A robot's upper arm and shoulder are separate ABS shells that meet at a round cuff, 72 mm outside with 2.5 mm walls. This part sits inside, across the joint, and ties both shells to the steel tube that runs through the arm. From the cuff's centre, the 20 mm tube lies 8.8 mm toward the body and crosses the joint about 3 degrees off square. It is already bent and has parts welded to both ends, so nothing can be threaded over it. Two leads of 3 mm pass on the outer front side, about 13 mm forward and 13 mm outward. A guest's push may put 90 N on the cuff. Left and right arms need one each, 800 a year in all.

Since nothing slides over the tube's ends, the disc needs an open slot and goes on from the side. I rout it from 8 mm ABS sheet, which bonds to the shells and gives each of them a 4 mm seat. It must not go to a laser: ABS this thick melts and burns in the beam, and its fumes contain hydrogen cyanide. Round the cuff that is some 800 mm² for each shell before the slot is taken off, so 90 N means little over 0.1 MPa.

The disc is 66.7 mm across: the cuff's bore less 0.15 mm all round for adhesive. The slot is 20.6 mm wide. The slanting tube shifts about 0.4 mm through the thickness, which the play covers, and adhesive fills the rest. It opens backward and toward the body, away from the leads. They get a 12 mm hole, with 9 mm of material to the slot and to the rim. Turned over, the same disc fits the other arm.

The model, in FreeCAD:

```python
"""Cuff former. From the cuff's centre x points forward and y outward; z = 0 is a face of the disc, and the joint lies at z = 4."""

import math
import FreeCAD as App
import Part
from FreeCAD import Vector

ARM_WALL = 2.5
BOND = 0.15
ARM_LEAN, TOE_IN = 20, 8
SLEEVE_X = -19
SLEEVE_Z = 1145
FOREARM_Z = 973
CORE_Y = 172
ELBOW_X = SLEEVE_X + (SLEEVE_Z - FOREARM_Z) * math.tan(math.radians(ARM_LEAN))
SLEEVE_Y = CORE_Y + (ELBOW_X - SLEEVE_X) * math.tan(math.radians(TOE_IN))
CUFF_D = 72
FORMER_T = 8
LEAD_HOLE = 12
SLEEVE_LEAD = (13, 13)
CUFF_SLOT_TURN = 225
CORE_D = 20


def cuff_former():
    """Bonded inside the cuff, across its joint; it slips onto the arm core from the side and is bonded to it"""
    disc = Part.makeCylinder(CUFF_D / 2 - ARM_WALL - BOND, FORMER_T)
    # The disc's seam falls within the slot
    disc.rotate(Vector(0, 0, 0), Vector(0, 0, 1), CUFF_SLOT_TURN)

    r = (CORE_D + 0.6) / 2
    slot_end = Part.Arc(Vector(0, r, 0), Vector(-r, 0, 0), Vector(0, -r, 0)).toShape()
    slot_sides = Part.makePolygon([Vector(0, -r, 0), Vector(CUFF_D, -r, 0), Vector(CUFF_D, r, 0), Vector(0, r, 0)])
    slot = Part.Face(Part.Wire([slot_end] + slot_sides.Edges)).extrude(Vector(0, 0, FORMER_T))
    slot.Placement = App.Placement(Vector(0, CORE_Y - SLEEVE_Y, 0), App.Rotation(Vector(0, 0, 1), CUFF_SLOT_TURN))

    lead_hole = Part.makeCylinder(LEAD_HOLE / 2, FORMER_T, Vector(*SLEEVE_LEAD, 0))
    return disc.cut(slot).cut(lead_hole).removeSplitter()


result = cuff_former()
Part.show(result)
```
